A removable upper fairing for the nose of a spray drone, over its electronics. Datum: the ground under the aircraft's centre; y aft, z up (mm).
- Lower shell: meets the cover at z 530 back to y -359. The cover's edge keeps that height to y -343; from there it climbs 9.5 degrees aft, parallel to the frame. The rim's plan (half): (74, -495), (179, -397), (195.5, -364), (199, -168).
- Four 4.2 mm tapping screws come from below, square to the frame. Their seats are at (±128, -352, 561) and (±84, -435, 543).
- Tank behind: stay ahead of the line (0, -252), (±87, -252), (±157, -173), (±200, -170).
- Electronics and leads reach 50 mm above the frame's plane, which is at z 546 at y -5.
- The arms' hinge brackets pass out under the cover's side edges between y -351 and -265, and reach 39.9 mm above the same plane.
- Room: up to z 700.
- It sheds rain and spray, and stands handling and hosing.
- 2,000 a year.

I mould the cover in PC-ABS, which takes knocks and paint, with a 2.4 mm skin.

A large flat panel that thin would drum, so the top is folded into facets: a raised spine, creased shoulders and a band round the rim that leans in by 14 degrees. The creases stiffen it and shed water, and the lean is ample draft. It leaves the mould square to the frame, the same direction as its screws.

Four 8 mm bosses hang inside to the screw seats. They are cored to about 3.6 mm right up to the skin, which spares it four solid lumps. Their walls, 2.2 mm at the tip and 2.6 at the root, are still about as thick as the skin, where 1.4 is the most that wouldn't show. The screws need that much, so expect a faint sunk ring in the top over each boss. As the screws come from below, there is no hole in the top for water.

The rear edge is cut round the tank and stops at y = -254 in the middle. Four shallow grooves, 0.7 mm deep, run along the spine.

CAD program (CadQuery, mm):

```python
"""Nose cover, drawn in the frame's coordinates: the origin is at (0, -5, 546) from the ground, and z is square to the frame, so it leans 9.5 degrees toward the nose.

NOSE_LINES, COVER_EDGE and NOSE_WELLS are in these coordinates; the nose's other places and heights are from the ground.
"""

from math import hypot, radians, sin, tan
import cadquery as cq

FRAME_MIDDLE = (0, -5, 546)
FRAME_RISE = 9.5  # the frame climbs toward the tail
FRAME = cq.Location(FRAME_MIDDLE, (1, 0, 0), FRAME_RISE)
SKIN = 2.4
SKIN_R = 1.2
NOSE_SEAM = 530
NOSE_PLAN = [(74, -495), (179, -397), (195.5, -364), (199, -168)]  # a narrow facet turns each front corner
NOSE_LEAN = 14  # the cover's rim band leans in
NOSE_RIDGES = [(64, 80), (68, 84), (74, 91), (82, 100), (90, 108), (96, 114)]  # the spine's edge and its foot, row by row
NOSE_FACETS = (152, 176, 215)  # creases of the shoulder
NOSE_ROWS = [(-520, 532, 522, 496, 486, 452), (-445, 574, 563, 541, 530, 500), (-370, 606, 595, 570, 558, 528),
             (-295, 626, 614, 589, 577, 550), (-220, 635, 623, 598, 587, 564), (-145, 637, 625, 600, 590, 570)]  # y; spine, foot, three creases
NOSE_LINES, NOSE_LINE_W, NOSE_LINE_DEEP = [((60, -466), (60, -274)), ((73, -384), (85, -286))], 2.4, 0.7  # grooves along the spine, in the frame's plan
NOSE_TANK_EDGE = [(87, -254), (157, -175), (300, -170), (300, 0)]
COVER_EDGE = 40  # height over the frame's plane at which the covers clear the brackets
NOSE_WELLS = [(128, -340, 72), (84, -425, 68)]  # x, y and height of the cover's screws


def outline(on, points, r):
    """A closed polygon on a workplane; its corners are rounded by r."""
    corners = [rounded(cq.Vector(a), cq.Vector(b), cq.Vector(c), r) for a, b, c in neighbours(points)]
    first, middle, end = corners[0]
    path = on.moveTo(first.x, first.y).threePointArc(middle.toTuple()[:2], end.toTuple()[:2])
    for start, middle, end in corners[1:]:
        path = path.lineTo(start.x, start.y).threePointArc(middle.toTuple()[:2], end.toTuple()[:2])
    return path.close()


def neighbours(points):
    return zip([points[-1], *points], points, [*points[1:], points[0]])


def rounded(a, b, c, r):
    """Start, middle and end of the arc of radius r in the corner b."""
    u, v = (a - b).normalized(), (c - b).normalized()
    half = u.getAngle(v) / 2
    return b + u * (r / tan(half)), b + (u + v).normalized() * (r / sin(half) - r), b + v * (r / tan(half))


def stripe(start, end, wide):
    start, end = cq.Vector(start), cq.Vector(end)
    half = cq.Vector(0, 0, 1).cross(end - start).normalized() * (wide / 2)
    return [p.toTuple()[:2] for p in (start - half, end - half, end + half, start + half)]


def both_sides(half):
    """A closed outline from its half at +x."""
    return [*half, *[(-x, y) for x, y in half[::-1]]]


def inset(points, by):
    """An anticlockwise polygon with each side moved inward."""
    moved = []
    for a, b, c in neighbours(points):
        u = cq.Vector(b[0] - a[0], b[1] - a[1]).normalized()
        v = cq.Vector(c[0] - b[0], c[1] - b[1]).normalized()
        moved.append((b[0] - by * (u.y + v.y) / (1 + u.dot(v)), b[1] + by * (u.x + v.x) / (1 + u.dot(v))))
    return moved


def cone(d, start, end, draft, at):
    """A boss or core pin, d across at its start."""
    height = end - start
    return cq.Workplane(obj=cq.Solid.makeCone(d / 2, d / 2 - height * tan(radians(draft)), height, cq.Vector(*at, start)))


def mirrored(corners):
    return [(s * x, y, z) for x, y, z in corners for s in (1, -1)]


LEVEL = FRAME.inverse  # the floor, seen from the frame


def nose_vault(depth, r=0):
    """The nose cover's body, or what lies this deep under its skin; r rounds the crease over the rim band."""
    sections = []
    for k, ((y, spine, foot, *creases), (edge, run)) in enumerate(zip(NOSE_ROWS, NOSE_RIDGES)):
        before, after = NOSE_ROWS[max(k - 1, 0)], NOSE_ROWS[min(k + 1, len(NOSE_ROWS) - 1)]
        slope = (after[1] - before[1]) / (after[0] - before[0])
        half = [(NOSE_FACETS[2], 400), *list(zip(NOSE_FACETS, creases))[::-1], (run, foot), (edge, spine)]
        points = inset(both_sides(half), depth * hypot(1, slope))
        sections.append(outline(cq.Workplane("XZ", origin=(0, y, 0)), points, 12).val())
    rim = inset(both_sides(NOSE_PLAN), depth)
    bands = [
        outline(cq.Workplane("XY", origin=(0, 0, NOSE_SEAM + rise)), inset(rim, rise * tan(radians(NOSE_LEAN))), 14 - depth).val()
        for rise in (-20, 130)
    ]
    body = cq.Workplane(obj=cq.Solid.makeLoft(sections)).intersect(cq.Workplane(obj=cq.Solid.makeLoft(bands, True)))
    if r:
        # the rim band's upper edges, without the steep ones between its sides
        body = (
            body.faces().filter(lambda f: abs(f.normalAt().z) < 0.5)
            .edges().filter(lambda e: e.Center().z > NOSE_SEAM - 15
                            and abs(e.endPoint().z - e.startPoint().z) < 0.85 * e.Length())
            .fillet(r)
        )
    return cq.Workplane(obj=body.val().moved(LEVEL))


def below_nose_seam():
    (_, y0, z0), (_, y1, z1) = [(LEVEL * cq.Location((0, y, NOSE_SEAM))).toTuple()[0] for y in (-700, -300)]
    knee = y0 + (y1 - y0) * (COVER_EDGE - z0) / (z1 - z0)
    points = [(y0, z0), (knee, COVER_EDGE), (0, COVER_EDGE), (0, -300), (y0, -300)]
    return cq.Workplane("YZ").polyline(points).close().extrude(300, both=True)


def nose_tank_room():
    space = cq.Workplane("XY", origin=(0, 0, 400)).polyline(both_sides(NOSE_TANK_EDGE)).close().extrude(400)
    return cq.Workplane(obj=space.val().moved(LEVEL))


def cover_room(wells, vault):
    """The hollow of a cover. Screw bosses hang into it, cored up to the skin."""
    room = vault
    for x, y, z in mirrored(wells):
        root = cq.selectors.BoxSelector((x - 7, y - 7, z + 5), (x + 7, y + 7, z + 60), boundingbox=True)
        room = room.cut(cone(8, z, z + 60, -0.6, (x, y))).edges(root).fillet(SKIN_R)
        room = room.union(cone(3.6, z, z + 60, 0.55, (x, y)).intersect(vault))
    return room


def nose_groove(line, vault):
    low = COVER_EDGE + 20
    return (
        outline(cq.Workplane("XY", origin=(0, 0, low)), stripe(*line, NOSE_LINE_W), NOSE_LINE_W / 2 - 0.1)
        .extrude(160 - low)
        .cut(vault)
        .faces("%PLANE or %CYLINDER").edges("not (|Z or >Z)")
        .fillet(SKIN / 4)
    )


def make_nose_cover():
    cover = nose_vault(0).cut(cover_room(NOSE_WELLS, nose_vault(SKIN, 2 * SKIN_R)))
    groove_floor = nose_vault(NOSE_LINE_DEEP)
    for line in NOSE_LINES:
        groove = nose_groove([(-x, y) for x, y in line], groove_floor)
        cover = cover.cut(groove).cut(groove.mirror("YZ"))
    return cover.cut(below_nose_seam()).cut(nose_tank_room())


result = make_nose_cover()
```
